We need the top deck of a racing quadcopter: it carries the battery and closes the frame. Datum is the frame's centre, x forward.

It rests on M3-tapped standoffs at (±19, ±22) and (-64, 0). In front stand two upright camera plates, 3 mm thick, with inner faces at y = ±11. Each has a tab from x = 34 to 46 that rises through the deck. Each also has a hook whose underside is 2.6 mm above the deck's seat, closed at x = 55.9. Beside the tabs the plates' top edges stand 0.05 mm above the seat; under the hooks they dip 1.5 mm below it, to let a tilted deck in. Use these to hold the front end.

A 220 g pack lies crosswise just behind the centre, over the standoffs at x = -19. A 20 x 1.5 mm strap holds it, at up to 10 g. Packs vary in width. An action camera's mount uses the two front standoff screws and a third M3 screw at (40, 0).

Propellers of 65.5 mm radius turn at this level about (±68, ±88). The workshop has no carbon-fibre sheet. Yearly need: 400.

Between the plates' top edges and the hooks 2.55 mm is left, so the deck is 2.5 mm phenolic laminate, routed. Its front slips under the hooks at a tilt, and as it swings down the tabs enter two slots with 0.02 mm of play at the ends and along the inner edges. Round reliefs in the slot corners let the square tabs seat. Stock laminate can be 0.2 mm off in thickness, which is too much for the 0.05 mm left under the hooks, and for slots cut to the plates' nominal 3 mm. Before routing, pick deck sheet that measures 2.4 to 2.5 mm. The slots are 3.24 mm wide, with the spare width on the outside, so they take camera plates of up to 3.2 mm. The plates' inner faces stay at y = ±11 whatever the thickness, and hold the deck sideways. The front edge stops at x = 55.5, which is 0.4 mm short of the hooks' throats, and a tongue runs on between the camera plates. No screw is needed there.

The strap passes through 21 x 3 mm slots. The inner pair is 42.3 mm apart, and a second pair, 54.5 mm apart, takes wider packs.

Screws at (-19, ±22) lie under the pack, so they are countersunk flush, as are those at the tail and at (40, 0). The front two have plain 3.2 mm holes.

The sides reach out only round the four standoffs and draw in elsewhere. The closest point to a propeller disc is the front shoulder, over 6 mm away. Two slanting windows lie in the middle.

The model, in CadQuery:

```python
"""Deck. x and y run from the frame's centre, z from the deck's underside."""

import math
import cadquery as cq

PLATE_T = 2.5  # from sheet that measures 2.4 to 2.5; the hooks leave 2.55
CAGE_T = 3.2  # the thickest camera plate that 3 mm stock gives; a thinner one leaves its room on the outside
POST_X, POST_Y = 19, 22  # the four standoffs round the centre
TAIL_X, MOUNT_X = -64, 40  # tail standoff; third hole of the action-camera mount
M3_HOLE = 3.2
SINK_D = 6.8
DECK_NOSE_X, DECK_SHOULDER_X = 59, 55.5
CAGE_Y, TAB_PLAY = 11, 0.02  # inner face of each camera plate; its tabs are a push fit
DECK_EDGE = [(DECK_NOSE_X, CAGE_Y - 1.5, 1.5), (DECK_SHOULDER_X, CAGE_Y - 0.4, 1), (DECK_SHOULDER_X, 17.3, 1.5), (29, 19, 9), (19.5, 30.6, 5), (10.5, 19.8, 9),
             (-11.5, 19.3, 6), (-19, 31.4, 4.8), (-27.5, 18.6, 6), (-62.5, 16.2, 4), (-72, 0, 11)]
DECK_WINDOW = [(-17.5, 2, 1), (-8.5, 2, 4), (5.5, 11, 1.3), (3.5, 14, 1.3)]
STRAP_SLOTS_X, STRAP_SLOT_L, STRAP_SLOT_W = (-34.5, -28.5, 13.8, 20), 21, 3
DECK_TAB = (34, 46)
RELIEF_R = 0.8  # corner reliefs that let square tabs seat


def both_sides(half):
    return [*half, *((x, -y, r) for x, y, r in reversed(half) if y)]


def outline(corners):
    """A closed wire through corners (x, y, radius), each rounded by its radius."""
    points = [cq.Vector(x, y) for x, y, _ in corners]
    ends = []
    for k, (p, (_, _, r)) in enumerate(zip(points, corners)):
        back, on = (points[k - 1] - p).normalized(), (points[(k + 1) % len(points)] - p).normalized()
        reach = r / math.tan(back.getAngle(on) / 2)
        ends.append((p + back * reach, p + on * reach))
    path = cq.Workplane("XY").moveTo(ends[0][1].x, ends[0][1].y)
    for a, b in ends[1:] + ends[:1]:
        path = path.lineTo(a.x, a.y).tangentArcPoint((b.x, b.y), relative=False)
    return path.close()


def tab_slot(tab, side):
    """Cutter for the tab of one camera plate, with reliefs in its corners."""
    length, width = tab[1] - tab[0] + 2 * TAB_PLAY, CAGE_T + 2 * TAB_PLAY
    centre = (sum(tab) / 2, side * (CAGE_Y + CAGE_T / 2), 0)
    reliefs = (
        cq.Workplane("XY", origin=centre)
        .rarray(length - 1.3 * RELIEF_R, width - 1.3 * RELIEF_R, 2, 2)
        .circle(RELIEF_R)
        .extrude(PLATE_T)
    )
    return cq.Workplane("XY", origin=centre).rect(length, width).extrude(PLATE_T).union(reliefs)


FLUSH_SCREWS = [(-POST_X, POST_Y), (-POST_X, -POST_Y), (TAIL_X, 0), (MOUNT_X, 0)]
BUTTON_SCREWS = [(POST_X, POST_Y), (POST_X, -POST_Y)]

deck = outline(both_sides(DECK_EDGE)).extrude(PLATE_T)
for side in (1, -1):
    deck = deck.cut(tab_slot(DECK_TAB, side))
    deck = deck.cut(outline([(x, side * y, r) for x, y, r in DECK_WINDOW]).extrude(PLATE_T))

result = (
    deck.faces(">Z")
    .workplane(origin=(0, 0, 0))
    .pushPoints([(x, 0) for x in STRAP_SLOTS_X])
    .slot2D(STRAP_SLOT_L, STRAP_SLOT_W, 90)
    .cutThruAll()
    .pushPoints(BUTTON_SCREWS)
    .hole(M3_HOLE)
    .pushPoints(FLUSH_SCREWS)
    .cskHole(M3_HOLE, SINK_D, 90)  # ISO 10642 M3
)
```
